The electrics of a small robot are to be mounted on this part at the bench, and lowered into the hull with it; 100 a year. x from the drive axis, y from the centreline.

- Hatch: x 24 to 426, y ±97. Two motors, already in place, fill the hull outside y ±36 up to x 184.
- Floor studs M4 with 5.5 collars: (31, 0), (194, ±84), (296, ±84), (410, -84), (410, -6).
- Battery 80 × 140 × 70, 1.5 kg, centred at (242, 0); it must not slide sideways at 3 g. Its hold-down: M4 at x 189 and 295, y ±18.
- Driver: M4 at x 44.5 and 173.5, y ±22.
- Fuses: M4 at (326, -55.5), (354, -26.5), (377.5, -31), (406.5, -59). Relay: M4 at (366, -78).
- Circuit board: M3 at x 319.5 and 414.5, y 20.5 and 83.5.
- Receiver: flat 45 × 28 at (352, -4).

The motors are in the hull first, so the tray has to drop between them. It gets a tongue 66 wide for the driver, which passes the 72 mm gap with 3 mm a side, and widens to 188 from x 187, behind the motors. Overall it is 399 long and goes straight down through the hatch.

I cut it from 2.28 mm 5052 aluminium. Two kerbs, 60 long and 30 high, fold up beside the battery with 0.5 mm of play each. At 3 g the pack pushes with 44 N. Even at the kerb's top edge that bends its root to only 24 MPa.

The holes for the floor studs are 7 mm, to pass their collars. The bolted equipment sits on clinched studs and standoffs, in 4 and 4.2 mm holes; the receiver is stuck to the flat sheet. The studs' heads lie flush underneath, so the tray sits flat on the floor, and nuts and screws go on from above.

The model, in build123d:

```python
"""Equipment tray. The model's origin lies on the underside, on the centreline, 305.5 behind the drive axis."""

from build123d import *

BELLY_T = 2.28
FLOOR_Z = 25
RELIEF_W, RELIEF_PAST = 2.4, 1.2  # bend reliefs at the kerbs' ends
TRAY_T, TRAY_X, TRAY_L, TRAY_W = 2.28, 305.5, 237, 188
TONGUE_FROM, TONGUE_W = 25, 66  # it carries the driver between the two motors
TRAY_Z = FLOOR_Z + BELLY_T
TRAY_TOP = TRAY_Z + TRAY_T
TRAY_STUDS = [(31, 0), (194, -84), (194, 84), (296, -84), (296, 84), (410, -84), (410, -6)]
WELD_STUD_HOLE = 7
BATTERY_X = 242
BATTERY = (80, 140, 70)
KERB_L, KERB_H, BATTERY_PLAY = 60, 30, 0.5
KERB_Y = BATTERY[1] / 2 + BATTERY_PLAY + TRAY_T
STRAP_T = 1.52
STRAP_FOOT = 17
STRAP_HOLE_IN = 6
STRAP_HOLE_PITCH = 36
STRAP_LEG = BATTERY[0] / 2 + BATTERY_PLAY
STRAP_HALF = STRAP_LEG + STRAP_T + STRAP_FOOT
STRAP_HOLES = [(i * (STRAP_HALF - STRAP_HOLE_IN), j * STRAP_HOLE_PITCH / 2) for i in (-1, 1) for j in (-1, 1)]
DRIVER_X = 109
DRIVER_HOLES = (129, 44)
FUSE_EARS = [(-14, -14.5), (14, 14.5)]
FUSES = [Pos(340, -41, TRAY_TOP), Pos(392, -45, TRAY_TOP) * Rot(Z=90)]  # main and control fuse
RELAY_AT = (345, -78)
RELAY_EAR = 21
EQUIPMENT_STUDS = [*[(DRIVER_X + i * DRIVER_HOLES[0] / 2, j * DRIVER_HOLES[1] / 2) for i in (-1, 1) for j in (-1, 1)],
                   *[tuple((fuse * Pos(*ear)).position)[:2] for fuse in FUSES for ear in FUSE_EARS], (RELAY_AT[0] + RELAY_EAR, RELAY_AT[1])]
STRAP_STUDS = [(BATTERY_X + x, y) for x, y in STRAP_HOLES]
BOARD_AT = (367, 52)
BOARD_HOLES = (95, 63)
STANDOFF_D = 4.2
STANDOFFS = [(BOARD_AT[0] + i * BOARD_HOLES[0] / 2, BOARD_AT[1] + j * BOARD_HOLES[1] / 2) for i in (-1, 1) for j in (-1, 1)]


def bent_strip(points, thickness, outer_radii):
    """The section of a folded sheet that lies to the left of a line of corners."""
    with BuildSketch() as section:
        with BuildLine():
            FilletPolyline(*points, radius=outer_radii)
            offset(amount=thickness, side=Side.LEFT, kind=Kind.INTERSECTION)
        make_face()
    return section.sketch


KERB_LINE = [(-KERB_Y, KERB_H), (-KERB_Y, 0), (KERB_Y, 0), (KERB_Y, KERB_H)]
TRAY_HOLES = [(x - TRAY_X, y, d) for places, d in ((TRAY_STUDS, WELD_STUD_HOLE), (STRAP_STUDS + EQUIPMENT_STUDS, 4), (STANDOFFS, STANDOFF_D)) for x, y in places]


def tray_ends():
    """The flat parts of the tray, ahead of and behind the kerbs."""
    with BuildSketch() as ends:
        RectangleRounded(TRAY_L, TRAY_W, 4)
        with Locations((TONGUE_FROM - TRAY_X, 0)):
            RectangleRounded(BATTERY_X - TONGUE_FROM, TONGUE_W, 4, align=(Align.MIN, Align.CENTER))
        with Locations((BATTERY_X - TRAY_X, 0)):
            Rectangle(KERB_L, TRAY_W, mode=Mode.SUBTRACT)
            with GridLocations(KERB_L + RELIEF_W, TRAY_W, 2, 2):
                SlotOverall(TRAY_W - 2 * (KERB_Y - 2 * TRAY_T - RELIEF_PAST - RELIEF_W / 2), RELIEF_W, rotation=90, mode=Mode.SUBTRACT)
    return ends.sketch


with BuildPart() as tray:
    extrude(tray_ends(), amount=TRAY_T)
    extrude(Plane.YZ.offset(BATTERY_X - TRAY_X) * bent_strip(KERB_LINE, TRAY_T, 2 * TRAY_T), amount=KERB_L / 2, both=True)
    for x, y, d in TRAY_HOLES:
        with Locations((x, y)):
            Hole(d / 2)

result = tray.part
```
